This part carries the undriven end of a swinging cradle, 131 mm above its own foot, with up to 3 kN from any side in flood coolant. Measured inward from its outer face, a bearing of 160 mm outside diameter lies at 0.8 to 15.8 mm and must float along the axis; a 140 x 160 x 12 shaft seal runs inboard of it on a 140 mm boss; the cradle sweeps a radius of 122 mm and comes within 37 mm of that outer face. The plate below, with a 5 mm shim between it and the foot, has M10 threads 10 and 41 mm inward, 103 mm either side of the axis, and takes two 8 mm pins; the outer face must also hold a bearing cover on a 174 mm circle, a hood and three switches at 104 mm radius, and a 10 mm stop pin at 92 mm. We need 300 a year.

Stiffness governs here, not strength. A side load of 3 kN, 100 mm above the waist, puts a bending stress of about 2 MPa on a section 162 mm wide and 35.5 mm thick. Grey iron GJL-300 suits this, sand cast, then milled and bored.

The ring has an outer radius of 112.5 mm, which leaves 32.5 mm of iron round the 160 mm bore for all the M5 threads. One bore takes both seal and bearing, so they share an axis. A 3 mm lip at the inner end stops the seal, and the gap between seal and bearing lets the bearing float.

The foot is 225 mm wide and 20 mm thick. It reaches 15.5 mm further inward than the ring to take the inner screws, and is cut back to a 126 mm radius there, 4 mm clear of the cradle. The waist runs into the foot with 11 mm fillets. A drilled M6 port brings grease to the bearing.

The model, in CadQuery:

```python
"""Support bracket.

x counts from the far end of the plate below: the outer face is at x = 377, and inward is -x.
z counts from the underside of that plate: the sole is at z = 29, the cradle's axis at z = 160.
"""

import math
import cadquery as cq

PITCH = {3: 0.5, 4: 0.7, 5: 0.8, 6: 1, 8: 1.25, 10: 1.5, 12: 1.75}
CLEAR = {3: 3.4, 4: 4.5, 5: 5.5, 6: 6.6, 8: 9, 10: 11, 12: 13.5}
AXIS_Z = 160
HALF = 112.5
POSE, TRIP, SWING = 45, 77, 85  # the cradle's middle tilt; from there it works 75 each way, from -30 to +120, trips a limit switch at 77 and meets the stop at 85
BASE_L = 377
BASE_T = 24
EDGE = 1.5
BOSS_R = 70
SUPPORT = (130, 160, 15)
SEAL_LIP = 3
RING_X, FOOT_X, SHIM_T, FOOT_TOP, WAIST, SWING_R, RIM_ANGLE = 341.5, 326, 5, 49, 81, 126, 25  # bracket
SOLE = BASE_T + SHIM_T
COVER_PCD = 174
DOG_R = 95
STOP_R = 92
STOP_D = 10
HOLDER_R = 104
DOG_EDGE = SWING + round(math.degrees(math.asin(STOP_D / 2 / DOG_R)))
SWITCH_ANGLES = {"LIMIT+": TRIP - DOG_EDGE, "LIMIT-": DOG_EDGE - TRIP, "HOME": DOG_EDGE - POSE}


def turned(x, y, angle):
    a = math.radians(angle)
    return x * math.cos(a) - y * math.sin(a), x * math.sin(a) + y * math.cos(a)


def ring(circle, count, start=0):
    return [turned(circle / 2, 0, start + 360 * k / count) for k in range(count)]


def drilled(part, at, places, d, depth):
    return part.copyWorkplane(at).pushPoints(places).hole(d, depth)


def bonding(part, at, places, d, depth):
    """Reamed over size, for a dowel that is set in grey iron with retaining compound."""
    return drilled(part, at, places, d + 0.03, depth)


def tap_drill(d, depth):
    """Diameter and depth of the hole under a thread."""
    return round((d - PITCH[d]) * 20) / 20, depth + 2 * PITCH[d]


def tapped(part, at, places, d, depth):
    part = drilled(part, at, places, d, depth)
    return drilled(part, at, places, *tap_drill(d, depth))


SUPPORT_AT = cq.Workplane("YZ", origin=(BASE_L, 0, AXIS_Z))
SOLE_AT = cq.Workplane(cq.Plane((0, 0, SOLE), (1, 0, 0), (0, 0, -1)))
BRACKET_SCREWS = [(x, y) for y in (-103, 103) for x in (336, 367)]
BRACKET_DOWELS = [(359, y) for y in (-60, 60)]  # reamed once the axis is aligned
COVER_SCREWS = ring(COVER_PCD, 8, 22.5)
STOP_PIN = [(STOP_R, 0)]
port_y, port_z = turned(1, 0, SWITCH_ANGLES["HOME"])
GREASE_PORT = cq.Workplane(
    cq.Plane((BASE_L - 18, HALF * port_y, AXIS_Z + HALF * port_z), (1, 0, 0), (0, port_y, port_z))
)
HOOD_SCREWS = ring(2 * HOLDER_R, 6, 60)[:5]
HOOD_HOLES = HOOD_SCREWS + [turned(HOLDER_R, y, angle) for angle in SWITCH_ANGLES.values() for y in (-10, 10)]


def bracket_body():
    thickness = BASE_L - RING_X
    foot = cq.Workplane(origin=(RING_X, 0, SOLE))
    return (
        cq.Workplane("YZ", origin=(RING_X, 0, AXIS_Z))
        .circle(HALF)
        .extrude(thickness)
        .union(foot.box(thickness, 2 * WAIST, AXIS_Z - SOLE, centered=(False, True, False)))
        .union(foot.box(thickness, 2 * HALF, FOOT_TOP - SOLE, centered=(False, True, False)))
        .edges("|X")
        .filter(lambda e: abs(abs(e.Center().y) - WAIST) < 0.1)
        .fillet(11)
    )


def bracket_toe():
    """The part of the foot that lies under the swinging cradle."""
    length = RING_X - FOOT_X
    swing = cq.Workplane("YZ", origin=(FOOT_X, 0, AXIS_Z)).circle(SWING_R).extrude(length)
    return (
        cq.Workplane(origin=(FOOT_X, 0, SOLE))
        .box(length, 2 * HALF, FOOT_TOP - SOLE, centered=(False, True, False))
        .cut(swing)
    )


def rim_chamfer():
    y, z = turned(HALF, 0, -RIM_ANGLE)
    along_y, along_z = turned(0, 1, -RIM_ANGLE)
    start_y, start_z = y - 20 * along_y, z - 20 * along_z
    rim = (
        cq.Workplane("YZ", origin=(RING_X, 0, AXIS_Z))
        .moveTo(start_y, start_z)
        .lineTo(y, z)
        .threePointArc((0, HALF), (-y, z))
        .lineTo(-start_y, start_z)
    )
    start = cq.Plane((RING_X, start_y, AXIS_Z + start_z), (1, 0, 0), (0, along_y, along_z))
    return cq.Workplane(start).polygon(4, 2 * EDGE).sweep(rim)


bracket = bracket_body().union(bracket_toe())
bracket = bracket.cut(rim_chamfer())  # the ring's chamfer runs out above the waist

bracket = drilled(bracket, SUPPORT_AT, [(0, 0)], 2 * BOSS_R + 1, BASE_L - RING_X)
bracket = drilled(bracket, SUPPORT_AT, [(0, 0)], SUPPORT[1], BASE_L - RING_X - SEAL_LIP)
bracket = tapped(bracket, SUPPORT_AT, COVER_SCREWS + HOOD_HOLES, 5, 12)
bracket = bonding(bracket, SUPPORT_AT, STOP_PIN, STOP_D, 18)
bracket = tapped(bracket, GREASE_PORT, [(0, 0)], 6, 7.5)
bracket = drilled(bracket, GREASE_PORT, [(0, 0)], 3, 34)
bracket = drilled(bracket, SOLE_AT, BRACKET_SCREWS, CLEAR[10], FOOT_TOP - SOLE)
bracket = drilled(bracket, SOLE_AT, BRACKET_DOWELS, 8, 14)

result = bracket
```
